We need the plate that carries all plugs at the foot of a robot arm. It closes an opening of 176 × 64 mm in an iron casting. Datum is the opening's centre, X to the right, Y up.

The casting has M5 threads at (±100, ±42) and an M8 earth thread at (60, −42), whose screw must also clamp the plate. A power connector sits at (−26, 0): its flange is 140 × 43 mm and 4 mm thick, its four M4 screws stand on 130 × 32 mm, and its body of 104 × 31 mm passes through. A data socket and an air union, both with M16 × 1.5 threads and 20 mm across, go at (70, 17) and (70, −15).

The casting's milled face is at least 230 mm wide. Expect oil mist and plugs pulled carelessly by hand. Build rate: 300 a year.

This is a flat plate with holes, so it is laser-cut from 5052-H32 and tapped in a jig. No bends are needed.

At 220 × 104 mm it overlaps the opening by 22 mm at the ends and 20 mm above and below, which gives the M5 screws a seat on the casting. The corners have an 8 mm radius.

The thickness comes from the threads. At 6.35 mm, the connector's M4 holes have 1.6 diameters of thread and the M16 × 1.5 holes four turns, so no nuts are needed behind the plate, where nobody can hold them once it is closed. The connector's two left screws stand 3 mm outside the opening, over the casting, so they must end inside the plate: M4 × 10 under the 4 mm flange goes 6 mm deep, 1.5 diameters, and a 12 mm screw would strike the iron.

The connector's window is 108 × 35 mm, 2 mm clear of its body on every side. The M5 holes are 5.5 mm. The earth screw passes through a 9 mm hole into the casting, so it bonds plate and casting, provided the paint is kept off there.

The part in FreeCAD (millimetres):

```python
"""Connector panel."""

import FreeCAD as App
import Part
from FreeCAD import Vector

CLEAR = {3: 3.4, 4: 4.5, 5: 5.5, 6: 6.6, 8: 9, 10: 11, 12: 13.5, 16: 17.5, 20: 22, 24: 26}
PANEL = (220, 104)
COVER_T = 6.35


def corners(w, h):
    return [(-w / 2, -h / 2), (w / 2, -h / 2), (w / 2, h / 2), (-w / 2, h / 2)]


def oblong(w, h, r, thickness):
    box = Part.makeBox(w, h, thickness, Vector(-w / 2, -h / 2, 0))
    upright = [e for e in box.Edges if e.BoundBox.ZLength > thickness / 2]
    return box.makeFillet(r, upright)


PANEL_SCREWS = corners(PANEL[0] - 20, PANEL[1] - 20)
EARTH = [(60, -42)]
PLUG_X = -26
PLUG_WINDOW = (108, 35)
PLUG_SCREWS = [(PLUG_X + x, y) for x, y in corners(130, 32)]
SOCKETS = [(70, 17), (70, -15)]  # data socket and air inlet


def plate(outline, thickness, *holes):
    """A flat piece; holes: (diameter, spots)."""
    drills = [
        Part.makeCylinder(d / 2, thickness + 2, Vector(x, y, -1))
        for d, spots in holes
        for x, y in spots
    ]
    return outline.cut(drills)


window = oblong(*PLUG_WINDOW, 4, COVER_T + 2).translated(Vector(PLUG_X, 0, -1))
outline = oblong(*PANEL, 8, COVER_T).cut(window)

result = plate(
    outline,
    COVER_T,
    (CLEAR[5], PANEL_SCREWS),
    (CLEAR[8], EARTH),
    (4, PLUG_SCREWS),
    (16, SOCKETS),
)
Part.show(result)
```
